This is the fixed half of a hinge between a solar wing's yoke and its first panel. Two stand on one yoke, 1,500 mm apart on a common axis, and must share it closely. Eight a year.

The pin's axis is the origin, and x points to the yoke. The yoke's end is a 70 mm square 6061 tube with a 3 mm wall; its flat face is at x = 95, centred on y = 30. The pin is 11.9 mm thick and takes 80 mm between head and clip. The panel's half is 60 mm wide over its bushes.

Between them a coil spring, 29.6 mm across, sits on the pin. Its 28 mm leg pushes on this part with up to 2 N m. A latch leaf lies at y = 44.7, on two M4 screws at x = 23, 16 mm apart. The open panel stops against an adjustable M6 screw at y = 33; the panel's face is then at x = −14. Launch loads go elsewhere.

Lugs, a spring pocket and threads from two directions make this a milled part, from a 6061-T6 block that welds to the yoke. Welding would pull a finished bore off line. So the 12 mm pin hole is opened and reamed only on the welded yoke, through both forks at once.

The fork is 80 mm wide, as the pin asks. A 61.2 mm slot leaves 0.6 mm on each side of the panel's half, and lugs 9.4 mm thick. Round the hole the eyes have 7 mm of metal.

A bridge joins the lugs from y = 15.3 to 44.7. Its underside clears the coil by 0.5 mm and takes the spring's leg, and its top carries the latch on two M4 threads 8 mm deep. The bridge's front face, at x = 14, has the M6 thread for the stop, 14 mm deep.

The bridge runs on to x = 95 and meets the tube with a face of 29.4 × 80 mm, which is welded round.

CAD program (build123d, mm):

```python
"""Yoke fork. Welded to the yoke; the two are then drilled and reamed in line."""

import math
from build123d import *

PANEL_T = 30
HINGE_GAP = 70
WING_SKIN_T = 0.3
HINGE_OFFSET = 30
KNUCKLE_R = 13
BRIDGE_X = 14
TANG_L = 60
TANG_T = PANEL_T - 2 * WING_SKIN_T
BRIDGE_LOW, BRIDGE_TOP = HINGE_OFFSET - TANG_T / 2, HINGE_OFFSET + TANG_T / 2
FORK_W = 80
FORK_SLOT = 61.2
SLOT_END = 45
SLOT_R = 6.5
PIN_D = 12
STOP_Y = 33
LATCH_X = 23
LATCH_SCREWS = 16
PITCH = {3: 0.5, 4: 0.7, 5: 0.8, 6: 1.0, 8: 1.25, 10: 1.5}
X = Vector(1, 0, 0)
Y = Vector(0, 1, 0)
DOWN = (Align.CENTER, Align.CENTER, Align.MAX)


def frame(origin, z, x):
    return Location(Plane(origin=origin, x_dir=x, z_dir=z))


def drill(places, d, depth):
    """Holes that run down from their places."""
    with Locations(*places):
        Cylinder(d / 2, depth, align=DOWN, mode=Mode.SUBTRACT)


def tap(places, d, depth):
    """Blind threads, drilled two pitches deeper."""
    drill(places, d, depth)
    drill(places, d - PITCH[d], depth + 2 * PITCH[d])


def eye_outline(radius, *corners):
    """A round eye about the origin, with tangents to the first and the last of the corners, which run anticlockwise."""
    def touch(corner, side):
        angle = math.atan2(corner[1], corner[0]) + side * math.acos(radius / math.hypot(*corner))
        return radius * math.cos(angle), radius * math.sin(angle)
    first, last = touch(corners[0], -1), touch(corners[-1], 1)
    with BuildSketch() as outline:
        with BuildLine():
            Polyline(first, *corners, last)
            TangentArc(last, first, tangent=Vector(last) - Vector(corners[-1]))
        make_face()
    return outline.sketch


def hinge_half(outline, width, slot, bore):
    """Two lugs on a bridge, with the tang that is welded to the yoke's tube, toward +x."""
    with BuildPart() as half:
        extrude(outline, width / 2, both=True)
        with BuildSketch(Plane.XZ.offset(-BRIDGE_LOW)):
            RectangleRounded(2 * SLOT_END, slot, SLOT_R)
        extrude(amount=2 * BRIDGE_LOW, mode=Mode.SUBTRACT)
        with BuildSketch(Plane.XZ):
            with Locations((BRIDGE_X - SLOT_END, 0)):
                RectangleRounded(2 * SLOT_END, slot, SLOT_R)
        extrude(amount=-BRIDGE_TOP, mode=Mode.SUBTRACT)
        Cylinder(bore / 2, width, mode=Mode.SUBTRACT)
    return half.part


def hinge_outline(corners, rounded):
    with BuildSketch() as outline:
        add(eye_outline(KNUCKLE_R, *corners))
        for k in rounded:
            fillet(outline.vertices().sort_by_distance((*corners[k], 0))[0], 8.5)
    return outline.sketch


def tang_outline():
    end = HINGE_GAP / 2 + TANG_L
    return hinge_outline([(28, BRIDGE_LOW), (end, BRIDGE_LOW), (end, BRIDGE_TOP), (BRIDGE_X, BRIDGE_TOP)], (0,))


def bridge_top(x, z=0):
    return frame((x, BRIDGE_TOP, z), Y, X)


with BuildPart() as fork:
    add(hinge_half(tang_outline(), FORK_W, FORK_SLOT, PIN_D))
    tap([frame((BRIDGE_X, STOP_Y, 0), -X, Y)], 6, 14)
    tap([bridge_top(LATCH_X, side * LATCH_SCREWS / 2) for side in (-1, 1)], 4, 8)

result = fork.part
```
